- This is the front half of a toy robot's head: the face, and the carrier of everything in it.
- Datum: the ears' axis, in the seam plane. x is sideways, z up, f forward.
- Rear half: meets it at f = 0, with 2.5 mm screw holes at (±28.4, 24) and (±17, -35.5) behind sockets 4.8 mm wide and 1 mm deep.
- Visor, eye mask and eye board: hang from f = 16 at (0, 24.5) and (±22, -24.5), with holes of 2.5 to 2.7 mm. The visor fills an opening 65 mm wide, from z = -24 to 20.
- Chin trim: 15.2 × 12.4 mm, centred at z = -32.8, back at f = 27.5, with a 3 mm peg at z = -35.5.
- Ear pods: 42.4 mm round, on the axis, each with two tabs 6 mm wide that lie 34.6 to 36 mm from the middle and reach z = ±24.3. Crest: 41.2 mm wide, from z = 31.2 up, with two tabs at its foot, 6 mm wide and 1.4 mm thick, that reach x = ±23.6.
- Torso: grips a 22 mm neck by a square flange, 26 × 2 mm, bottom at z = -57. Leads pass inside.
- Children lift the toy by its head.
- Yearly need: 100,000.

A sculpted face at 100,000 a year points to injection-moulded ABS. The wall is 1.6 mm, and the tool opens straight forward from the seam.

Splitting at the ears' axis gives this half one side of each ear opening, of the neck and of the crest's window. Ear pods and crest are trapped when the halves close. The neck's flange is square, so the head can't turn and twist its leads.

Bosses of 4.6 mm take 2.3 mm tapping screws. Those at the seam stand 1 mm proud and enter the rear half's sockets, which lines up the shells. Three more end at f = 16 and carry visor, mask and board together, all fitted from behind.

A raised frame surrounds the visor and bevels in toward it. It is cored out from behind to walls of about 1.8 mm: left solid, it would be over 4 mm thick beside the ear openings, against a wall of 1.6 mm, and would show sink marks and cool slowly. Two ribs on each side cross this hollow and keep a ledge behind the ear pod's rim. The chin's seat is a pocket with its own wall behind, and a sleeve for the peg. Sunk cheeks, ribbed straps and temples are moulded in the skin.

CAD program (CadQuery, mm):

```python
"""Helmet front. The face looks toward -y, so the brief's f is -y; names that end in _Y hold f."""

import math
import cadquery as cq

# Planes to draw in: u and v on the paper, w out of it, which is the way a mould opens.
FRONT = cq.Plane.named("XZ")
OUTER, INNER = cq.Plane.named("YZ"), cq.Plane((0, 0, 0), (0, 1, 0), (-1, 0, 0))
UP = cq.Plane.named("XY")
CENTRE = (0, 0)


def sin(degrees):
    return math.sin(math.radians(degrees))


def cos(degrees):
    return math.cos(math.radians(degrees))


def tan(degrees):
    return math.tan(math.radians(degrees))


def polar(r, degrees, centre=CENTRE):
    return centre[0] + r * cos(degrees), centre[1] + r * sin(degrees)


def flipped(points):
    return [(-p[0], *p[1:]) for p in points]


def pairs(points):
    return [*points, *flipped([p for p in points if p[0]])]


def both(half):
    """The whole of a symmetric outline."""
    return [*half, *flipped([p for p in half if p[0]])[::-1]]


def rect(u0, u1, v0, v1):
    return [(u0, v0), (u1, v0), (u1, v1), (u0, v1)]


WALL, THIN, RIB = 1.6, 1.4, 1.2
DRAFT, RIB_DRAFT, SHUT_OFF = 1.5, 0.6, 3  # of walls, of ribs, and where steel shuts on steel
GAP = 0.15  # round a trapped piece
PEG = 3
LAND = 2.9
PAST = 0.6  # a form runs on this far beyond its parting
THROUGH = "through"  # marks a point that an outline passes smoothly; a number in its place is a corner radius
PILOT = 1.84
BOSS = 4.6
SPIGOT = 1
SKULL = [(-44, 14, 22, 16, 2.3), (-43, 19.5, 25.5, 20, 2.3), (-36, 30.5, 29, 26, 2.3), (-27, 37.3, 30.5, 30.5, 2.6), (-18, 40, 31, 33, 2.9), (0, 40, 31.5, 34, 3), (17, 40, 30, 32, 2.9), (26, 39, 26.5, 28, 2.7), (31.5, 35.3, 21, 23, 2.5), (35, 28, 14, 16, 2.4), (37, 16, 7, 8, 2.3)]
BAND_Z = 16  # the raised band over the crown. Rows: y, half width, height above BAND_Z
BAND = [(y, -half, half, high, 2.8) for y, half, high in [(-31.8, 23, 5), (-31, 26, 9), (-29, 28, 14.5), (-25.5, 29.3, 20.3), (-21, 30.2, 25), (-15, 31, 28.8), (-8, 31.6, 31.1), (0, 32, 32), (8, 31.6, 31.1), (15, 30.8, 28.8), (21, 29.4, 24.5), (25, 27, 19), (27.5, 23, 13), (28.6, 18, 7)]]
WINDOW = both([(0, 19, THROUGH), (18.9, 17.3), (24.1, 19.6), (29.4, 14.6), (32.3, -2, THROUGH), (31.6, -9.3), (28.4, -14.8, THROUGH), (24.5, -17.8), (19.6, -17.8), (15.5, -22.6), (0, -24.3, THROUGH)])
RIDGE = both([(0, 23, THROUGH), (19.4, 21.4), (27.1, 23.8), (37.8, 14.6), (37.8, -2, THROUGH), (37.8, -11), (37.7, -15.5, THROUGH), (37.4, -20), (23, -24), (17, -28.5), (0, -30, THROUGH)])
RIDGE_Y = [33, 31.3, 28, 20, 23.3, 22.6, 21.4, 19.6, 29.8, 31.4, 33]  # how far each point of the face's frame stands forward
FRAME_ROOM = [(31.2, 28.3), (29, 26.3), (26, 24), (19.1, 22.3), (22.2, 22.8), (21.6, 22.9), (20.5, 23.8), (18.5, 25.2), (28, 27), (29.8, 27.4), (30.4, 28.3)]  # how far the room behind the frame reaches there, under its crest and at the window
JAW = both([(19.5, -24.5), (12.4, -43.6)])
CHEEK = ((25.3, -28.5), (20.4, -38))
CHEEK_RIBS, CHEEK_STRAP = 5, [(28.2, -25.2), (23.8, -25.8), (17.9, -39.6), (21.6, -39.3)]
CHEEK_PANEL, TEMPLE = [(37.7, -22.6), (28.8, -26.2), (22.9, -38.4), (36, -36)], [(37.4, 15.6), (35.6, 26.3), (32.2, 29.3), (28.4, 27.5), (28, 22.4)]
CHEEK_Y = 15  # the sunk cheek ends in a square step, this far before the seam
VISOR_Y, VISOR_R, VISOR_CROWN = 33, 64, 2.2  # the visor's nose, its radius in plan, and how far it falls back at brow and chin
FACE_SCREWS, FACE_Y = pairs([(0, 24.5), (22, -24.5)]), 16  # visor, mask and eye board hang on these bosses
CHIN = rect(-7.6, 7.6, -39, -26.6)
CHIN_SEAT = 27.5
CHIN_PEG = (0, -35.5)
HELMET_SCREWS = pairs([(28.4, 24), (17, -35.5)])
NECK_D, NECK_END, NECK_FLANGE = 22, -57, 26  # the flange is square, so the head stays put
EAR_D = 42.4
EAR_ROOT = 34.6
EAR_TAB = 24.3
EAR_LEDGE = 19.1  # the ledge behind a pod begins this far before the seam
CREST_HALF = 20.6
CREST_Z = 31.2
CREST_TAB = 23.6


def strip(a, b, width):
    """The outline of a bar from a to b."""
    du, dv = ((q - p) * width / 2 / math.dist(a, b) for p, q in zip(a, b))
    return [(a[0] + dv, a[1] - du), (b[0] + dv, b[1] - du), (b[0] - dv, b[1] + du), (a[0] - dv, a[1] + du)]


def oblong(a, b, width):
    """A bar with round ends about a and b."""
    du, dv = ((q - p) * width / 2 / math.dist(a, b) for p, q in zip(a, b))
    return [(*p, width / 2) for p in strip((a[0] - du, a[1] - dv), (b[0] + du, b[1] + dv), width)]


def grown(points, by, r=0):
    """An outline moved outward; corners without a radius of their own take r."""
    n, out = len(points), []
    turn = math.copysign(1, sum(p[0] * q[1] - p[1] * q[0] for p, q in zip(points, [*points[1:], points[0]])))
    for i, p in enumerate(points):
        a, b = ((cq.Vector(*y[:2]) - cq.Vector(*x[:2])).normalized() for x, y in ((points[i - 1], p), (p, points[(i + 1) % n])))
        step = cq.Vector(a.y + b.y, -a.x - b.x) * (turn * by / max(1 + a.dot(b), 0.4))
        mark = p[2] if len(p) > 2 else r
        if mark and mark != THROUGH:
            mark = max(mark + by * math.copysign(1, turn * a.cross(b).z), 0.2)
        out.append((p[0] + step.x, p[1] + step.y, mark))
    return out


def loop(spots, marks):
    """A closed wire of lines, corner arcs and splines."""
    n, edges, ends = len(spots), [], {}
    corners = [i for i in range(n) if marks[i] != THROUGH]
    for i in corners:
        ends[i] = (spots[i], spots[i])
        if marks[i] and THROUGH not in (marks[i - 1], marks[(i + 1) % n]):
            a, b = spots[i - 1] - spots[i], spots[(i + 1) % n] - spots[i]
            back = min(marks[i] / math.tan(a.getAngle(b) / 2), 0.49 * a.Length, 0.49 * b.Length)
            ends[i] = (spots[i] + a.normalized() * back, spots[i] + b.normalized() * back)
    for i, j in zip(corners, [*corners[1:], corners[0] + n]):
        if ends[i][0] != ends[i][1]:
            edges.append(cq.Edge.makeTangentArc(ends[i][0], spots[i] - spots[i - 1], ends[i][1]))
        run = [ends[i][1], *(spots[k % n] for k in range(i + 1, j)), ends[j % n][0]]
        edges.append(cq.Edge.makeLine(*run) if len(run) == 2 else cq.Edge.makeSpline(run))
    return cq.Wire.assembleEdges(edges)


def ring(view, points, w, grow=0, r=0):
    """An outline at height w, which may be a list, or a function of u and v."""
    points = grown(points, grow, r)
    heights = [w(*p[:2]) for p in points] if callable(w) else w if isinstance(w, list) else [w] * len(points)
    return loop([view.toWorldCoords((p[0], p[1], h)) for p, h in zip(points, heights)], [p[2] for p in points])


def mound(view, points, levels, r=0):
    """A solid through one outline at several (height, growth)."""
    return cq.Solid.makeLoft([ring(view, points, w, grow, r) for w, grow in levels], True)


def prism(view, points, w0, w1, draft=0.0, r=0, grow=0):
    """An outline extruded from w0 to w1, growing by its draft on the way."""
    if not draft:
        return cq.Solid.extrudeLinear(cq.Face.makeFromWires(ring(view, points, w0, grow, r)), view.zDir * (w1 - w0))
    return mound(view, points, [(w0, grow), (w1, grow + abs(w1 - w0) * tan(draft))], r)


def rib(view, a, b, w0, w1=45, thick=RIB):
    return prism(view, strip(a, b, thick), w0, w1, RIB_DRAFT)


def turned(view, at, profile):
    """A profile of (radius, height) revolved about w."""
    spots = [view.toWorldCoords((*polar(r, 37, at), w)) for r, w in profile]
    face = cq.Face.makeFromWires(loop(spots, [0] * len(spots)))
    return cq.Solid.revolve(face, 360, view.toWorldCoords((*at, 0)), view.toWorldCoords((*at, 1)))


def post(view, at, d, w0, w1, draft=0.0):
    """A pin of diameter d at w0, growing by its draft toward w1."""
    return turned(view, at, [(0, w0), (d / 2, w0), (d / 2 + abs(w1 - w0) * tan(draft), w1), (0, w1)])


def below(view, w=0, reach=150):
    """All that lies behind the parting."""
    return prism(view, rect(-reach, reach, -reach, reach), w - reach, w)


def evened(rows, count):
    """Rows at even steps, on curves that pass through the given ones and never overshoot them."""
    steps = [math.hypot(b[0] - a[0], max(abs(q - p) for p, q in zip(a[1:4], b[1:4]))) for a, b in zip(rows, rows[1:])]
    rates = [[(q - p) / h for p, q in zip(a, b)] for a, b, h in zip(rows, rows[1:], steps)]
    slopes = [rates[0], *([2 * p * q / (p + q) if p * q > 0 else 0 for p, q in zip(a, b)] for a, b in zip(rates, rates[1:])), rates[-1]]
    run, out = [0], []
    for h in steps:
        run.append(run[-1] + h)
    for i in range(count):
        s = i * run[-1] / (count - 1)
        k = min(sum(r <= s for r in run), len(steps)) - 1
        t, h = (s - run[k]) / steps[k], steps[k]
        out.append(tuple((1 + 2 * t) * (1 - t) ** 2 * a + t * (1 - t) ** 2 * h * p + t * t * (3 - 2 * t) * b + t * t * (t - 1) * h * q for a, b, p, q in zip(rows[k], rows[k + 1], slopes[k], slopes[k + 1])))
    return out


def inset(rows, wall):
    """The rows of the body that lies one wall inside (or, if negative, outside) the given one."""
    fine, out = evened(rows, 800), []
    v0, v1, inward = rows[0][0], rows[-1][0], min if wall > 0 else max
    for row in [*fine[:-10:10], fine[-1]]:
        v = v0 + wall + (row[0] - v0) * (1 - 2 * wall / (v1 - v0))
        near = [(r, math.copysign(math.sqrt(max(wall ** 2 - (r[0] - v) ** 2, 0)), wall)) for r in fine if abs(r[0] - v) <= abs(wall) + 1e-6]
        out.append((v, -inward(-r[1] - d for r, d in near), inward(r[2] - d for r, d in near), max(inward(r[3] - d for r, d in near), 0.3), row[4]))
    return out


def quarter(half, high, n, lean):
    """Control points (from the middle, up) of one side of a section. n: 2 is an ellipse, 4 nearly square."""
    k = (2 ** (-1 / n) - 0.5) / 0.375
    side = half - min(lean * (high + PAST) * k, 0.2 * half)
    return [(half, -PAST), (side, k * (high + PAST) - PAST), (k * side, high), (0, high)]


def hull(view, rows, wall=0.0, count=22):
    """Half a sculpted body, through rows (v, u0, u1, height, n), with draft all round; with wall, the room inside it."""
    rows, sections = evened(inset(rows, wall) if wall else rows, count), []
    for i, (v, u0, u1, high, n) in enumerate(rows):
        a, b = rows[max(i - 1, 0)], rows[min(i + 1, count - 1)]
        steep = min(math.hypot(1, max(abs(b[1] - a[1]), abs(b[2] - a[2])) / (b[0] - a[0])), 3)
        tilt = tan(DRAFT) * (1 - 2 * (v - rows[0][0]) / (rows[-1][0] - rows[0][0]))
        left, right = ([view.toWorldCoords(((u0 + u1) / 2 + way * u, v + tilt * w, w)) for u, w in quarter((u1 - u0) / 2, high, n, tan(DRAFT) * steep)] for way in (-1, 1))
        sections.append(cq.Wire.assembleEdges([cq.Edge.makeBezier(left), cq.Edge.makeBezier(right[::-1]), cq.Edge.makeLine(right[0], left[0])]))
    return cq.Solid.makeLoft(sections)


def relief(rows, lift=0.0):
    """The height of a hull over each (u, v), plus lift."""
    fine = evened(rows, 300)

    def height(u, v):
        _, u0, u1, high, n = min(fine, key=lambda r: abs(r[0] - v))
        p = quarter((u1 - u0) / 2, high, n, tan(DRAFT))
        curve = [[sum(c * q[k] for c, q in zip(((1 - t) ** 3, 3 * t * (1 - t) ** 2, 3 * t * t * (1 - t), t ** 3), p)) for k in (0, 1)] for t in (i / 200 for i in range(201))]
        return min(curve, key=lambda c: abs(c[0] - abs(u - (u0 + u1) / 2)))[1] + lift
    return height


def join(*shapes):
    first, *others = [solid for shape in shapes for solid in shape.Solids()]
    return first.fuse(*others)


def common(a, b):
    return a.intersect(*b.Solids())


def less(a, *others):
    return a.cut(*(solid for shape in others for solid in shape.Solids()))


def shut_off(view, outline, *plugs):
    """Steel that plugs openings in the seam, with its ends leaning where they shut on the cavity."""
    return [common(plug, prism(view, outline, -1, 35, -SHUT_OFF)) for plug in plugs]


def bosses(view, spots, tip=-SPIGOT, root=45):
    return [post(view, p, BOSS, tip, root, RIB_DRAFT) for p in spots]


def spigots(view, spots):
    """Stock for the bosses' tips beyond the parting."""
    return [post(view, p, BOSS + 0.6, -SPIGOT - 0.5, 0.5) for p in spots]


def pilots(view, spots, tip=-SPIGOT, floor=7):
    """Holes for tapping screws, with a lead-in; floor may be a function of u and v."""
    out = []
    for p in spots:
        end = min(floor(*p), tip + 15) if callable(floor) else floor
        way = math.copysign(1, end - tip)
        out.append(turned(view, p, [(0, tip - way * 0.2), (PILOT / 2 + 0.5, tip - way * 0.2), (PILOT / 2, tip + way * 0.3), (PILOT / 2 - abs(end - tip) * tan(RIB_DRAFT), end), (0, end)]))
    return out


def visor_face(u, v):
    return VISOR_Y - VISOR_R + math.sqrt(VISOR_R ** 2 - u ** 2) - VISOR_CROWN * ((v + 3) / 22) ** 2


def band(wall=0.0):
    return hull(cq.Plane.named("XY", (0, 0, BAND_Z)), BAND, wall)


def helmet_form(view, rows):
    form = join(hull(view, rows), band())
    return join(form, post(UP, CENTRE, NECK_D, NECK_END + 1, SKULL[0][0] + 1), prism(view, rect(-NECK_FLANGE / 2, NECK_FLANGE / 2, NECK_END, NECK_END + 2), -PAST, NECK_FLANGE / 2, -RIB_DRAFT))


def helmet_room(view, rows):
    room = join(hull(view, rows, WALL), *shut_off(view, rect(-45, 45, BAND_Z - PAST - 1, 60), band(WALL)), below(view))
    room = less(room, *(rib(view, (way * x, z), (way * 45, z), 0) for way in (1, -1) for x, z in ((HELMET_SCREWS[0][0] + 1.6, EAR_TAB - 1.3), (EAR_ROOT - 1.8, 1.3 - EAR_TAB))))
    return less(room, *(rib(view, (x, CREST_Z - 1.6), (x, 50), 0) for x in (CREST_TAB - 1.6, 1.6 - CREST_TAB)))


def helmet_openings(hollow, view, ledge):
    """Ways for the neck's leads, the ear pods and the crest, and the notches that take their tabs."""
    ears = less(post(OUTER, CENTRE, EAR_D + 2 * GAP, -50, 50), prism(view, rect(GAP - EAR_ROOT, EAR_ROOT - GAP, -30, 30), ledge, 30))
    hollow = join(hollow, *shut_off(view, rect(-45, 45, NECK_END - 1.5, 30), post(UP, CENTRE, NECK_D - 2 * WALL, NECK_END - 2, SKULL[0][0] + WALL + 1), less(ears, prism(view, rect(-28, 28, -30, 30), -30, 30))))
    hollow = join(hollow, *(prism(side, rect(-3, 3, -EAR_TAB, EAR_TAB), EAR_ROOT - GAP, EAR_ROOT + THIN + GAP, grow=GAP) for side in (OUTER, INNER)))
    return join(hollow, prism(view, rect(-CREST_HALF, CREST_HALF, CREST_Z - 0.6, 60), 0, 40, -0.85, grow=GAP), prism(view, rect(-CREST_TAB, CREST_TAB, CREST_Z, CREST_Z + THIN), -1, 3 + GAP, grow=GAP))


def make_helmet_front():
    rows = [(z, -half, half, front, n) for z, half, front, _, n in SKULL]
    skin, ridge = relief(rows), [*RIDGE_Y, *RIDGE_Y[-2:0:-1]]

    form = helmet_form(FRONT, rows)
    # sunk cheeks, the frame round the face, the jaw, the temples and the ribbed cheek straps
    form = less(form, *(less(prism(FRONT, outline, CHEEK_Y, 40, DRAFT, r=0.8, grow=0.3), hull(FRONT, rows, 0.4)) for outline in (CHEEK_PANEL, flipped(CHEEK_PANEL))))
    form = join(form, *(common(hull(FRONT, rows, -0.6), prism(FRONT, outline, 3, 40, -DRAFT)) for panel in (CHEEK_STRAP, TEMPLE) for outline in (panel, flipped(panel))))
    foot = [min(skin(*p[:2]) - 1.2, w - 2) for p, w in zip(grown(RIDGE, 1.1), ridge)]
    form = join(form, cq.Solid.makeLoft([ring(FRONT, RIDGE, 4, 1.1), ring(FRONT, RIDGE, foot, 1.1), ring(FRONT, RIDGE, ridge), ring(FRONT, WINDOW, [max(ridge)] * len(WINDOW), -0.5)], True))
    form = join(form, common(hull(FRONT, rows, -1), prism(FRONT, JAW, 15, 40, -DRAFT)))
    for x, z in pairs([tuple(a + (b - a) * k / (CHEEK_RIBS - 1) for a, b in zip(*CHEEK)) for k in range(CHEEK_RIBS)]):
        form = join(form, prism(FRONT, oblong((x - 0.9, z), (x + 0.9, z), 1.5), skin(x, z) + 1, skin(abs(x) + 1.7, z - 0.8) - 1.5, DRAFT))
    # the bevelled window, and the chin block's seat
    edge = lambda u, v: max(visor_face(u, v) + 0.3, skin(u, v) - 1)
    crown = [w + 0.5 for w in ridge]
    form = less(form, cq.Solid.makeLoft([ring(FRONT, RIDGE, 45), ring(FRONT, RIDGE, crown), ring(FRONT, RIDGE, crown, -0.9), ring(FRONT, WINDOW, edge, GAP), ring(FRONT, WINDOW, FACE_Y - 2, GAP)], True))
    form = less(form, prism(FRONT, CHIN, CHIN_SEAT, 40, DRAFT, r=1.5, grow=GAP))
    form = join(form, *spigots(FRONT, HELMET_SCREWS))

    hollow = helmet_room(FRONT, rows)
    # the frame is cored out from behind; ribs keep the ledge behind each ear pod
    crest, lip = ([*line, *line[-2:0:-1]] for line in zip(*FRAME_ROOM))
    room = cq.Solid.makeLoft([ring(FRONT, RIDGE, 4, 1.1 - WALL), ring(FRONT, RIDGE, crest, -WALL), ring(FRONT, WINDOW, lip), ring(FRONT, WINDOW, 40)], True)
    hollow = join(hollow, less(room, *(rib(FRONT, (way * 30, z), (way * 45, z), EAR_LEDGE - 1) for way in (1, -1) for z in (4, -4))))
    hollow = less(hollow, *bosses(FRONT, HELMET_SCREWS), *bosses(FRONT, FACE_SCREWS, FACE_Y), prism(FRONT, CHIN, CHIN_SEAT - WALL, 40, DRAFT, r=1.5, grow=WALL))
    hollow = less(hollow, post(FRONT, CHIN_PEG, PEG + 2 * RIB, CHIN_SEAT - LAND, 40, RIB_DRAFT))
    hollow = helmet_openings(hollow, FRONT, EAR_LEDGE)
    hollow = join(hollow, *pilots(FRONT, HELMET_SCREWS, floor=relief(rows, -3.5)), *pilots(FRONT, FACE_SCREWS, FACE_Y, FACE_Y + 6.6), post(FRONT, CHIN_PEG, PEG, CHIN_SEAT - 5, CHIN_SEAT + 1))
    return cq.Workplane(obj=less(form, hollow))


result = make_helmet_front()
```
